While a drone is carried in a rucksack, its camera lens needs a cover that goes on and off by hand, without tools, and doesn't scratch the glass. The lens ends in a plain ring of 18 mm diameter and 6 mm length, behind which the barrel drops to 13 mm; dust and grass are about, and we need 2,000 covers a year.

With no thread or groove on the ring, the cover has to hold by its own grip, so I mould it in silicone and make it slightly small. The bore is 17.6 mm at the floor and 17.7 mm near the mouth, which stretches it by about 2 % on the 18 mm ring.

Inside, the cap is 6.3 mm deep, so it covers the ring's whole length. The last 0.4 mm of the bore flares to 18.4 mm, wider than the ring, and lets the cap find its place before it has to stretch.

The wall is about 1.3 mm thick and the floor 1.2 mm: soft enough to peel off with a fingertip. The outside narrows slightly from 20.4 mm at the rim, and its front edge is rounded by 0.8 mm. Silicone is soft enough to come off the core, and the mould parts lengthwise, which leaves a fine seam down two sides.

CAD program (OpenSCAD, mm):

```openscad
// Lens cap.

$fn = 96;

LEAD_IN = 0.4;
SEAM = 0.15;  // how far the mould's seam stands out
LENS_D = 18;
CAP_D = 20.4;
CAP_L = 7.5;
CAP_T = 1.2;
EDGE_R = 0.8;  // rounds the outer edge of the floor

RIM_Z = CAP_T - CAP_L;

// Half section (radius, z), revolved about z.
module shell() {
    lean = atan(0.13 / CAP_L);
    arc_x = CAP_D / 2 - 0.13 + EDGE_R * tan(lean) - EDGE_R / cos(lean);
    arc_z = CAP_T - EDGE_R;
    steps = 24;

    rotate_extrude()
        polygon(concat(
            [
                [0, 0],
                [LENS_D / 2 - 0.2, 0],
                [LENS_D / 2 - 0.14, RIM_Z + LEAD_IN],
                [LENS_D / 2 + 0.2, RIM_Z],
                [CAP_D / 2, RIM_Z]
            ],
            [
                for (i = [0 : steps])
                    let (a = lean + (90 - lean) * i / steps)
                    [arc_x + EDGE_R * cos(a), arc_z + EDGE_R * sin(a)]
            ],
            [[0, CAP_T]]
        ));
}

// Front view (x, z), extruded along y.
module seam() {
    rotate([90, 0, 0])
        linear_extrude(height = 2 * SEAM, center = true)
            polygon([
                [CAP_D / 2 - 0.4, RIM_Z],
                [CAP_D / 2 + SEAM, RIM_Z],
                [CAP_D / 2 - 0.11 + SEAM, CAP_T - 0.9],
                [CAP_D / 2 - 0.4, CAP_T - 0.9]
            ]);
}

// soft, and 0.3 tight on the lens; open toward -z, its floor on z = 0
union() {
    shell();
    for (turn = [0, 180])
        rotate([0, 0, turn])
            seam();
}
```
